- Lies in the 3 mm gap between a fan head's steel lug and the painted steel cheek that carries it. The head is tilted by hand from 0° to 15°.
- The same washer serves two places on each side: the pivot, on a 12 mm shoulder, and a clamp 70 mm above it, on an M10 thread.
- At the clamp the cheek has a curved slot 10.3 mm wide, and the washer slides across it.
- The lug's edge is 24 mm from either centre.
- The head's weight makes 19 N m about the pivot, so each clamp must hold about 140 N.
- A hand-tightened knob presses with about 2.5 kN.
- Must not stick or scratch the paint; outdoors, wet.
- 80 a year.

It has to slide when the knob is loose and grip when it is tight. Acetal does both against painted steel, and neither rusts nor swells much in the wet. Even at a friction of only 0.15, 2.5 kN holds 375 N, against the 140 N needed.

The washer is 3 mm thick to fill the gap, and 36 mm across, which keeps it inside the lug's edge. Over the slot more than 700 mm² still bear, so the pressure is under 4 MPa and the plastic doesn't creep into the slot.

The 12.5 mm bore turns freely on the shoulder. It is loose on the M10 thread, which does no harm under a clamp, and saves a second part.

They are turned from bar and parted off; 80 a year don't pay for a tool.

The part in build123d (millimetres):

```python
"""Friction washer."""

import math
from build123d import *

def corner(before, point, after, size):
    """Start, middle and end of a rounded corner; a negative size gives a chamfer, which has no middle."""
    back, on = (before - point).normalized(), (after - point).normalized()
    if size < 0:
        return point - back * size, None, point - on * size
    half = math.radians(back.get_angle(on)) / 2
    reach = size / math.tan(half)
    return point + back * reach, point + (back + on).normalized() * (size / math.sin(half) - size), point + on * reach


def edges_through(points, sizes, closed):
    corners = [corner(points[k - 1], p, points[(k + 1) % len(points)], size) if size else (p, None, p) for k, (p, size) in enumerate(zip(points, sizes))]
    edges = []
    for k, (start, middle, end) in enumerate(corners):
        if middle is not None:
            edges.append(Edge.make_three_point_arc(start, middle, end))
        elif (end - start).length > 1e-6:
            edges.append(Edge.make_line(start, end))
        onward = corners[(k + 1) % len(corners)][0]
        if (closed or k + 1 < len(corners)) and (onward - end).length > 1e-6:
            edges.append(Edge.make_line(end, onward))
    return edges


def outline(points):
    """A face through (u, v) points; a third number rounds that corner, or chamfers it if negative."""
    return Face(Wire(edges_through([Vector(*p[:2]) for p in points], [p[2] if len(p) > 2 else 0 for p in points], True)))


def turned(points, place=Location(), mode=Mode.ADD):
    """Revolves a half section of (radius, z) points about the z axis of place."""
    revolve(place * (Plane.XZ * outline(points)), Axis.Z.located(place), mode=mode)


def bush(outside, inside, start, end, edge=0):
    turned([(inside / 2, start, -edge), (outside / 2, start, -edge), (outside / 2, end, -edge), (inside / 2, end, -edge)])


with BuildPart() as part:
    bush(36, 12.5, 0, 3)

result = part.part
```
